This cover screws onto the nickel-plated brass bowl of a gas regulator, clamps the diaphragm's rim through a 39 mm washer, and houses the range spring at atmospheric pressure, venting gas if the diaphragm tears. Measured up from the washer's top, the bowl's M42 x 1 thread spans -7.1 to -0.6 mm, with a plain 42 mm wall below it to -20; the diaphragm plate's 27.3 mm rim ends at 2.3 and may rise 0.4; a 23 mm spring and 24.3 mm sliding button follow; the brass M8 x 1 screw's 12 mm collar stops at 32.2, the knob's 14 mm insert at 38.9, and the knob's 30 mm bore reaches down to 14.9. Gas at 10.5 bar on a 38 mm circle and 96 N from the poppet lift it with 1,290 N; 3,000 a year, under 51 mm wide, must unscrew by wrench in the line, indoors.

The cover has to clamp evenly, guide the spring's parts and hold 1,290 N. I turn it from 316L, which needs no plating, and the threads it meets are nickel-plated and bare brass, so it is less likely to gall than on stainless. Thread and clamping face are cut in one chucking to stay square. The face sits 0.6 mm above the bowl's rim, so the washer takes the load. A plain 42.4 mm mouth slides over the bowl first and lines up the fine thread. The skirt's thinnest wall is 2.3 mm: 1,290 N / 323 mm² = 4 MPa.

A shoulder 2.7 mm above the clamping face limits the plate's rise to 0.4 mm, and the 24.5 mm bore above guides the button. The 20° flare strengthens the neck's foot, where only 1.2 mm of metal would remain without it. A 3 mm vent is drilled square to the flare. The wrench flats, 24 mm apart, lie wholly in the solid roof, because lower down they would break into the bore.

The model, in build123d:

```python
"""Bonnet. z = 0 is its open end; the washer's top lies at CLAMP_AT, 19.1 above it.

LUG_TOP, BOWL_TOP and the names in _Z are heights over the axis of the gas line, which runs 12 below z = 0.
"""

import math
from build123d import *

LUG_TOP = 23
BOWL_D = 42
BOWL_TOP, BOWL_THREAD_Z = 30.5, LUG_TOP + 1  # the bowl's rim, and the lower end of its M42 x 1 thread, 1 above a lug elsewhere on the same body
DIAPHRAGM_Z = BOWL_TOP - 1
OVERTRAVEL = 0.4
DIAPHRAGM_T = 0.1
WASHER_T = 1.5
PLATE_Z = DIAPHRAGM_Z + DIAPHRAGM_T
PLATE_H = 3.8
BUTTON_H = 1.5
DIMPLE_H = 1
SPRING_Z = PLATE_Z + PLATE_H
SPRING_L = 26.6
SCREW_THREAD = 8
COLLAR_H = 1.5
POINT_L = 1.3
ROOF_Z = SPRING_Z + SPRING_L + BUTTON_H - DIMPLE_H + POINT_L + COLLAR_H
BONNET_Z, BONNET_D, SKIRT_H, NECK_D, FLARE_H, FLARE_ANGLE = 12, 47, 22.5, 29.5, 7.5, 20
VENT_D, VENT_AT, VENT_ANGLE = 3, 28, -130
BONNET_H, SPRING_BORE, PLATE_GUIDE, NECK_AF, NECK_FLAT_H = 58, 24.5, 27.5, 24, 5.5
CLAMP_AT, BACKING_AT = PLATE_Z + WASHER_T - BONNET_Z, SPRING_Z + OVERTRAVEL - BONNET_Z
RELIEF_D, RELIEF_W, THREAD_AT = BOWL_D + 0.4, 1.5, BOWL_THREAD_Z + 0.3 - BONNET_Z
FLARE_D = NECK_D + 2 * FLARE_H * math.tan(math.radians(FLARE_ANGLE))
BONNET = [(BONNET_D - 1, 0), (BONNET_D, 0.5), (BONNET_D, SKIRT_H - 0.5), (BONNET_D - 1, SKIRT_H), (FLARE_D, SKIRT_H),
          (NECK_D, SKIRT_H + FLARE_H), (NECK_D, BONNET_H - 0.5), (NECK_D - 1, BONNET_H)]
BONNET_MOUTH = [(RELIEF_D + 0.6, 0), (RELIEF_D, 0.3), (RELIEF_D, THREAD_AT)]
BONNET_ROOM = [(PLATE_GUIDE + 2, CLAMP_AT), (PLATE_GUIDE, CLAMP_AT + 1), (PLATE_GUIDE, BACKING_AT),
               (SPRING_BORE, BACKING_AT), (SPRING_BORE, ROOF_Z - BONNET_Z)]
UPWARD = (Align.CENTER, Align.CENTER, Align.MIN)
CUT = Mode.SUBTRACT


def rod(d, z0, z1, mode=Mode.ADD):
    """A cylinder about Z, from z0 up to z1."""
    with Locations((0, 0, z0)):
        Cylinder(d / 2, z1 - z0, align=UPWARD, mode=mode)


def half(section):
    """The half face between a section and the Z axis."""
    points = [(0, section[0][1]), *section, (0, section[-1][1])]
    return Face(Wire.make_polygon([(d / 2, 0, z) for d, z in points]))


def vent_plane():
    """On the bonnet's flare at the vent, with Z pointing in."""
    radius = NECK_D / 2 + (SKIRT_H + FLARE_H - VENT_AT) * math.tan(math.radians(FLARE_ANGLE))
    return Plane(Rot(Z=VENT_ANGLE) * Pos(radius, 0, VENT_AT) * Rot(Y=-90 - FLARE_ANGLE))


with BuildPart() as bonnet:
    revolve(half(BONNET), Axis.Z)
    revolve(half([*BONNET_MOUTH, (BOWL_D, THREAD_AT + 0.2), (BOWL_D, CLAMP_AT), *BONNET_ROOM]), Axis.Z, mode=CUT)
    rod(RELIEF_D, CLAMP_AT - RELIEF_W, CLAMP_AT, CUT)
    Hole(SCREW_THREAD / 2)
    with Locations((0, 0, BONNET_H - NECK_FLAT_H)), PolarLocations(NECK_AF, 2):
        Box(NECK_AF, NECK_D, NECK_FLAT_H, align=UPWARD, mode=CUT)
    with Locations(vent_plane()):
        rod(VENT_D, -1, 7, CUT)

result = bonnet.part
```
